The mouth of an outdoor 60 A socket connector needs a ring that the lid seals on, and that lid and plug both lock to. In mm, z runs forward from 7 behind the end of the PA6 barrel that carries it; angles run anticlockwise from the right, seen from the front.

- Barrel end: 76.8 across, 0.5° draft, bottom rib 12.8 wide to radius 44.9.
- Plug: bore 70.3 to 71.5, keyway 8 wide to radius 42; its locking ring needs ramps 95.5 across.
- Lid gasket: meets the rim at z 21.9 with up to 190 N.
- Lid's two opposite catches: inner radius 43, in a 105 bore. Locked, they span 143 to 180°, rising 4° anticlockwise through z 6.5. They enter from 45° further round, up to 1.5 too far forward.

A locked plug pulls 667 N; hands apply 10 N m. Wet, -25 to 40 °C; 10,000 a year.

A seal, two ramps and a joint good for 667 N have to share one small ring. I mould it in PA6, like the barrel, so that the two can be welded ultrasonically. The mould pulls straight and parts at the front of the ramps, which keeps flash off the sealing rim.

The skirt laps the barrel by 7 mm. The first 5 mm, with 0.1 mm of play, centre it; the last 2 mm overlap by 0.4 mm a side and melt. On average the weld shears at 667 / (2π × 38.4 × 2) = 1.4 MPa. The horn presses on a 2.2 mm shoulder, clear of the rim.

The ramps are 4.5 mm thick at mid-length. Their 4° slope holds by friction, which at 0.2 would slip only beyond 11°. The entry steepens to 18° to draw down a lid that stands ajar. A block at each deep end stops the turn, at 10,000 / (2 × 45) = 111 N. I estimate 26 MPa at the ramps' roots, to be tested.

CAD program (FreeCAD, mm):

```python
"""Mouth ring."""

import FreeCAD as App
import Part
from FreeCAD import Vector
from math import atan2, cos, degrees, radians, sin, sqrt, tan

WALL = 3
EDGE = 0.8
DRAFT, LEAST_DRAFT = 1, 0.5  # the least goes where a fit allows no more
SLOPE = tan(radians(LEAST_DRAFT))
WELL_R = 35.7
KEYWAY_W = 8
KEYWAY_R = 42
MOUTH_AT = 84.4
BARREL_R = 39
BARREL_L = 62.5
RIB_W, RIB_R, RIB_CORNER, RIB_ROOT = KEYWAY_W + 2 * WALL, 45.5, 2.5, 1
SKIRT = 1.8
LAP_L, LAP_PLAY, WELD_L, WELD_MELT = 7, 0.1, 2, 0.4  # ultrasonic shear joint: lap, its play, weld depth, interference a side
RING_BORE_R = 52.5
CATCH_FROM = 143
CATCH_TO = 180
CATCH_LEAD = 5
RAMP_R, RAMP_AT, RAMP_T, RAMP_SLOPE = 95.5 / 2, 69, 4.5, 4  # watertight ramps; only their diameter is to IEC 60309-2
ENTRY_ARC, ENTRY_SLOPE = 10, 18  # the ramps' lead-in, which draws down a lid that stands ajar
UNLOCK = 45
STOP = 6


def polar(r, angle):
    return Vector(r * cos(radians(angle)), r * sin(radians(angle)), 0)


def arc(centre, r, start, end):
    """An arc edge from one angle to another."""
    points = [centre + polar(r, angle) for angle in (start, (start + end) / 2, end)]
    return Part.Arc(*points).toShape()


def drafted(outline, grow, z0, z1, draft=LEAST_DRAFT):
    """The outline at z0, extruded with draft toward z1."""
    taper = abs(z1 - z0) * tan(radians(draft))
    wires = [outline(grow).translated(Vector(0, 0, z0)), outline(grow, taper).translated(Vector(0, 0, z1))]
    return Part.makeLoft(wires, True, True)


def keyed(r, width, reach, corner, grow, taper):
    """A circle with the keyway at the bottom, drawn in by the taper."""
    root = RIB_ROOT - min(grow, 0) + taper
    grow -= taper
    r, x, y, corner = r + grow, width / 2 + grow, -(reach + grow), corner + grow
    root_x = x + root
    root_y = -sqrt((r + root) ** 2 - root_x ** 2)
    angle = degrees(atan2(root_y, root_x))
    return Part.Wire([
        Part.LineSegment(Vector(corner - x, y, 0), Vector(x - corner, y, 0)).toShape(),
        arc(Vector(x - corner, y + corner, 0), corner, -90, 0),
        Part.LineSegment(Vector(x, y + corner, 0), Vector(x, root_y, 0)).toShape(),
        arc(Vector(root_x, root_y, 0), root, 180, 180 + angle),
        arc(Vector(0, 0, 0), r, angle, 180 - angle),
        arc(Vector(-root_x, root_y, 0), root, -angle, 0),
        Part.LineSegment(Vector(-x, root_y, 0), Vector(-x, y + corner, 0)).toShape(),
        arc(Vector(corner - x, y + corner, 0), corner, 180, 270),
    ])


def barrel(grow=0, taper=0):
    return keyed(BARREL_R, RIB_W, RIB_R, RIB_CORNER, grow, taper)


def well(grow=0, taper=0):
    return keyed(WELL_R, KEYWAY_W, KEYWAY_R, RIB_ROOT, grow, taper)


def sector(r0, r1, start, end, lead):
    """A wedge over part of a ring, which runs on past r1; lead cuts its inner corner back at the start."""
    inner, outer = polar(r0, start + lead), polar(r1, start)
    points = [inner, outer + (outer - inner), polar(1.5 * r1, end), polar(r0, end), inner]
    return Part.Face(Part.makePolygon(points))


def below_ramp(z, angle=(CATCH_FROM + CATCH_TO) / 2, slope=RAMP_SLOPE):
    """The space below the sloping face on which a catch of the lid meets its ramp."""
    space = Part.makeBox(200, 200, 100, Vector(-100, -100, -100))
    turn = App.Rotation(Vector(0, 0, 1), angle) * App.Rotation(Vector(1, 0, 0), slope)
    space.Placement = App.Placement(Vector(0, 0, z), turn)
    return space


length, ramp_z = MOUTH_AT - BARREL_L, RAMP_AT - BARREL_L
parting, weld_z = ramp_z + RAMP_T, LAP_L - WELD_L

# Ramp, with a stop at its deep end
ramp_low = ramp_z - WALL
ramp_taper = (parting - ramp_low) * tan(radians(DRAFT))
wedge = sector(WELL_R + 1, RAMP_R, CATCH_FROM - STOP / 2, CATCH_TO, 1.5 * CATCH_LEAD)
wedge_low = wedge.makeOffset2D(-ramp_taper)
ramp = Part.makeLoft([
    wedge_low.Wires[0].translated(Vector(0, 0, ramp_low)),
    wedge.Wires[0].translated(Vector(0, 0, parting)),
], True, True)
ramp = ramp.common(Part.makeCone(RAMP_R - ramp_taper, RAMP_R, parting - ramp_low, Vector(0, 0, ramp_low)))
track = sector(WELL_R, RING_BORE_R + 1, CATCH_FROM, CATCH_TO + UNLOCK, 2 * CATCH_LEAD).extrude(Vector(0, 0, length))
for space in below_ramp(ramp_z), below_ramp(ramp_z, CATCH_TO - ENTRY_ARC, ENTRY_SLOPE):
    ramp = ramp.cut(track.common(space))

# Mouth
skirt = drafted(barrel, SKIRT, parting, 0, DRAFT)
skirt = skirt.makeFillet(EDGE, [e for e in skirt.Edges if e.CenterOfMass.z < 0.01])
mouth = skirt.multiFuse([
    drafted(barrel, -0.4, parting, length, DRAFT),
    ramp,
    ramp.rotated(Vector(0, 0, 0), Vector(0, 0, 1), 180),
]).removeSplitter()
mouth = mouth.cut(drafted(well, 0, length, 0, DRAFT))
mouth = mouth.cut(Part.makeCone(WELL_R - 1, WELL_R + 1, 3, Vector(0, 0, length - 3)))  # lead-in
# The lap centres the ring on the barrel before the shear step melts
mouth = mouth.cut(drafted(barrel, LAP_PLAY - SLOPE * BARREL_L, 0, weld_z))
mouth = mouth.cut(drafted(barrel, -WELD_MELT - SLOPE * (BARREL_L + weld_z), weld_z, LAP_L))

result = mouth.removeSplitter()
Part.show(result)
```
